- Needed: the link inside one plastic arm of a calf shell, from a knee hinge down to the ball stud of a strut. 2,000 a year.
- Datum: the hinge pin's centre. "Out" is away from the leg.
- Top: a round pocket, 8.15 mm across, in the hinge's foot. It opens 49 mm from the pin and its floor is at 42 mm. The hinge leans, foot out, by 3°. A 2.5 mm pin crosses it front to back at 45 mm.
- Bottom: an upright M5 stud that reaches 8 mm in. Its seat is 136.5 mm down and 5.5 mm out.
- Between 80 and 105 mm down the arm has room from 8.5 mm inward to 3 mm out, including at least 1.5 mm of plastic on each side.
- The plastic is moulded round the part, in a tool that parts in the plane of hinge and stud.
- Load: 245 N upward through a point 11 mm under the stud's seat, on a line that leans out by 3.3° as it rises.

Both ends are fixed and the arm is narrow between them, so the link has to swing in toward the leg and out again. A bent 8 mm rod does this and fits the hinge's pocket as it is. S355 bends cold and taps well.

The middle run stands 3 mm inward of the pin. That leaves 1.5 mm of plastic toward the leg and 2 mm outside. Four bends, all at 12 mm radius on the centre line, join it to the ends. They lie in one plane, so the rod rests in the tool's parting.

The load's line passes farthest from the rod at the top of that run: 9.4 mm out plus 3 mm in. 245 N × 12.4 mm = 3.0 N m, and over 50 mm³ that is about 60 MPa.

The lower end is tapped M5 for 9.5 mm, more than the stud's 8 mm, with 1.5 mm of steel round the thread. The top rests on the pocket's floor, so the cross pin only keeps the hinge from turning or pulling off.

The part in build123d (millimetres):

```python
"""Outer core. The origin is level with the hinge pin's centre and 52 mm inward of it; -x is out, and z is up."""

import math
from build123d import *

KNEE_X = 15  # the knee's middle lies inward of the shin's
KNEE_HALF = 65  # half the distance between the knee pins
OUTER, INNER = SIDES = (-1, 1)
LEAN = {OUTER: 3, INNER: 15}  # the forks lean toward +x; both pins stay on the knee axis
UPPER_BALL = (55.5, 367.5)  # x, z
CALF_X = 2
STUD_Z = -136.5  # where the upper ball studs seat
CORE_D, CORE_BEND_R = 8, 12
CORE_KNEE = 56  # first bend, along the fork from the knee pin
CORE_HALF = 49  # the straight run, from the calf's middle
CORE_BENDS_Z = (-78, -109, -123)
FORK_L = 49
PLUNGER_FOOT = 13
KNEE_SPRING = dict(outer=12, wire=3, free_length=30, fitted_length=27.6)  # JIS B 5012 die spring: 89 N straight, 350 N fully bent
PLUG_FLOOR = 1.4
FORK_PIN_AT, FORK_PIN = 45, (2.5, 16, 0.5)  # ISO 8752
PLUG_L = FORK_L - PLUNGER_FOOT - KNEE_SPRING["fitted_length"]
STUD_M = 5
STUD_PITCH = 0.8
STUD_TAP, STUD_DRILL, DRILL_POINT = 9.5, 12.2, 118  # the holes that take the studs
UP = (Align.CENTER, Align.CENTER, Align.MIN)


def tan(degrees):
    return math.tan(math.radians(degrees))


def polar(r, degrees):
    return Vector(r, 0).rotate(Axis.Z, degrees)


def shank(d, z0, z1, mode=Mode.ADD):
    with Locations((0, 0, min(z0, z1))):
        Cylinder(d / 2, abs(z1 - z0), align=UP, mode=mode)


def bore(d, z0, z1):
    shank(d, z0, z1, Mode.SUBTRACT)


def cross_hole(d, z, along):
    with Locations(Plane((0, 0, z), z_dir=along)):
        Cylinder(d / 2, 200, mode=Mode.SUBTRACT)


def drilled(d, depth):
    """A blind hole upward from z = 0; depth is to the drill's tip."""
    point = d / 2 / tan(DRILL_POINT / 2)
    bore(d, 0, depth - point)
    with Locations((0, 0, depth - point)):
        Cone(d / 2, 0, point, align=UP, mode=Mode.SUBTRACT)


def stud_hole():
    """Drilled and tapped upward for a ball stud."""
    bore(STUD_M, 0, STUD_TAP)
    drilled(STUD_M - STUD_PITCH, STUD_DRILL)


def turns(wheels, start, end):
    """For a band round wheels: each wheel's centre and radius, the angle where the band meets it, and the angle it turns."""
    heads = [start + math.copysign(90, wheels[0][2])]
    for a, b in zip(wheels, wheels[1:]):
        heads.append(math.degrees(math.atan2(b[1] - a[1], b[0] - a[0]) - math.asin((b[2] - a[2]) / math.dist(a[:2], b[:2]))))
    heads.append(end + math.copysign(90, wheels[-1][2]))
    if not wheels[0][2]:  # straight ends
        heads[0], heads[-1] = heads[1], heads[-2]
    return [(Vector(x, y), r, a - 90, (b - a) % math.copysign(360, r)) for (x, y, r), a, b in zip(wheels, heads, heads[1:])]


def band_side(route, right):
    """The lines and arcs of a band, so far to the right of its middle."""
    edges, last = [], None
    for centre, r, meets, turn in turns(*route):
        a, b, c = (centre + polar(r + right, meets + turn * f) for f in (0, 0.5, 1))
        edges += [Edge.make_line(last, a)] if last is not None else []
        edges += [Edge.make_three_point_arc(a, b, c)] if r else []
        last = c
    return edges


def rounded_route(points, radius):
    """The route along a polyline whose corners are bent to one radius."""
    points, wheels = [Vector(p) for p in points], []
    for a, b, c in zip(points, points[1:], points[2:]):
        u, v = (b - a).normalized(), (c - b).normalized()
        centre = b + (v - u).normalized() * (radius / math.cos(math.radians(u.get_angle(v) / 2)))
        wheels.append((centre.X, centre.Y, math.copysign(radius, u.cross(v).Z)))
    return [(points[0].X, points[0].Y, 0), *wheels, (points[-1].X, points[-1].Y, 0)], 0, 0


def fork_place(side):
    """In the calf shell's frame."""
    return Pos(KNEE_X - CALF_X + side * KNEE_HALF, 0, 0) * Rot(0, LEAN[side], 0)


def core_route(side):
    """From the spring plug down to the ball stud, in x and z of the calf shell."""
    top = [(fork_place(side) * Pos(0, 0, -a)).position for a in (FORK_L - PLUG_L + PLUG_FLOOR, CORE_KNEE)]
    stud_x, run_x = side * UPPER_BALL[0] - CALF_X, side * CORE_HALF
    return rounded_route([*((p.X, p.Z) for p in top), *zip((run_x, run_x, stud_x), CORE_BENDS_Z), (stud_x, STUD_Z)], CORE_BEND_R)


def core_rod(side):
    path = Plane.XZ * Wire(band_side(core_route(side), 0))
    with BuildPart() as rod:
        with BuildSketch(Plane(path @ 0, x_dir=(0, 1, 0), z_dir=path % 0)):
            Circle(CORE_D / 2)
        sweep(path=path)
    return rod.part


side = OUTER

with BuildPart() as core:
    add(core_rod(side))
    with Locations(fork_place(side)):
        cross_hole(FORK_PIN[0], -FORK_PIN_AT, (0, 1, 0))
    with Locations((side * UPPER_BALL[0] - CALF_X, 0, STUD_Z)):
        stud_hole()

result = core.part
```
